In a wheel hub's planetary gear, this part holds three planet pins still on a fixed 15 mm axle, at a radius of 28.5 mm from the axle's centre and 120 degrees apart. The pins have 6 mm press-fit ends, a 4 x 30 mm spring pin driven through part and axle after assembly takes the torque, and there is 7.5 mm between the planets and the turning hub floor, inside a 96 mm bore. Peak reaction is 37 Nm in either direction, without play, in grease; 800 a year.

The planets lie in one plane and the axial room is 7.5 mm, so a flat 6 mm plate does the job. It is laser-cut from C45, and its precise holes are reamed afterwards. The outline is a triangle with 8.5 mm corner radii centred on the pins, which leaves 5.5 mm of steel round each 6 mm hole.

At 37 Nm each planet pin carries 37 / (3 × 0.0285) = 433 N. The cross pin carries 37 / 0.015 = 2.5 kN on each side of the axle. It bears on 4 x 7.5 mm of plate, a mean of 82 MPa, which C45 takes easily, though only 1 mm of plate is left above and below the hole.

Two notches, 8 mm wide, end 15 mm from the centre. They let the drill and reamer reach the cross hole, and later let the 30 mm pin in. The axle bore is 15.05 mm, so the plate slides on.

CAD program (build123d, mm):

```python
"""Carrier. Its two notches let drill, reamer and drive pin in."""

from build123d import *

def seat(point, out, across=None):
    """The place of a part at point, with its z axis along out."""
    return Plane(point, x_dir=across, z_dir=out).location


def ring_of(count, radius, z=0, start=0):
    return [Rot(Z=start + 360 * k / count) * Pos(radius, 0, z) for k in range(count)]


def grid(xs, ys, z=0):
    return [Pos(x, y, z) for y in ys for x in xs]


LEFT, RIGHT = SIDES = (1, -1)
EY = Vector(0, 1, 0)
JOURNAL_D = 15
CARRIER_Z = 24
MODULE = 1
SUN_TEETH = 21
PLANET_TEETH = 36
PLANET_R = MODULE * (SUN_TEETH + PLANET_TEETH) / 2
CARRIER_LAND = 8.5
CARRIER_T = 6
CARRIER_NOTCH = 8
PIN_D = 6
DRIVE_PIN_D, DRIVE_PIN_L = 4, 30  # a spring pin, tight in reamed holes of carrier and axle: it takes the gears' reaction without play
DRIVE_PIN = seat((0, 0, CARRIER_Z + CARRIER_T / 2), EY)
PLANET_PINS = ring_of(3, PLANET_R)


def outline(plane, corners):
    """A sketch through corners (x, y), or (x, y, radius) where one is rounded."""
    with BuildSketch(plane) as sketch:
        Polygon(*[c[:2] for c in corners], align=None)
        for x, y, radius in (c for c in corners if len(c) == 3):
            fillet(sketch.vertices().sort_by_distance((x, y, 0))[0], radius)
    return sketch.sketch


def plate(plane, corners, thickness, mode=Mode.ADD):
    extrude(outline(plane, corners), amount=thickness, dir=plane.z_dir, mode=mode)


def oblong(x0, x1, y0, y1, radius=0):
    return [(x, y, radius) if radius else (x, y) for x, y in ((x0, y0), (x1, y0), (x1, y1), (x0, y1))]


def on(plane, point, radius=0):
    """A point as a corner in the plane's own coordinates."""
    local = plane.to_local_coords(Vector(point))
    return (local.X, local.Y, radius) if radius else (local.X, local.Y)


def pierce(places, diameter, reach=9):
    """Round holes along z of each place, reach to either side of it."""
    with Locations(*places):
        Cylinder(diameter / 2, 2 * reach, mode=Mode.SUBTRACT)


def rod(diameter, z0, z1, places=(Pos(),), mode=Mode.ADD):
    with Locations(*[p * Pos(Z=(z0 + z1) / 2) for p in places]):
        Cylinder(diameter / 2, abs(z1 - z0), mode=mode)


def bore(diameter, z0, z1, places=(Pos(),)):
    rod(diameter, z0, z1, places, Mode.SUBTRACT)


def block(width, length, z0, z1, radius=0, places=(Pos(),), mode=Mode.ADD):
    for place in places:
        plate(Plane(place * Pos(Z=z0)), oblong(-width / 2, width / 2, -length / 2, length / 2, radius), z1 - z0, mode)


CARRIER_BORE = JOURNAL_D + 0.05
hole = CARRIER_BORE

with BuildPart() as part:
    plate(Plane.XY, [on(Plane.XY, p.position, CARRIER_LAND) for p in ring_of(3, PLANET_R + 2 * CARRIER_LAND)], CARRIER_T)
    block(CARRIER_NOTCH, PLANET_R, 0, CARRIER_T, 1.5, grid((0,), [side * (DRIVE_PIN_L + PLANET_R) / 2 for side in SIDES]), Mode.SUBTRACT)
    bore(hole, 0, CARRIER_T)
    pierce([Pos(Z=-CARRIER_Z) * DRIVE_PIN], DRIVE_PIN_D, DRIVE_PIN_L / 2 + 1)
    pierce(PLANET_PINS, PIN_D)

result = part.part
```
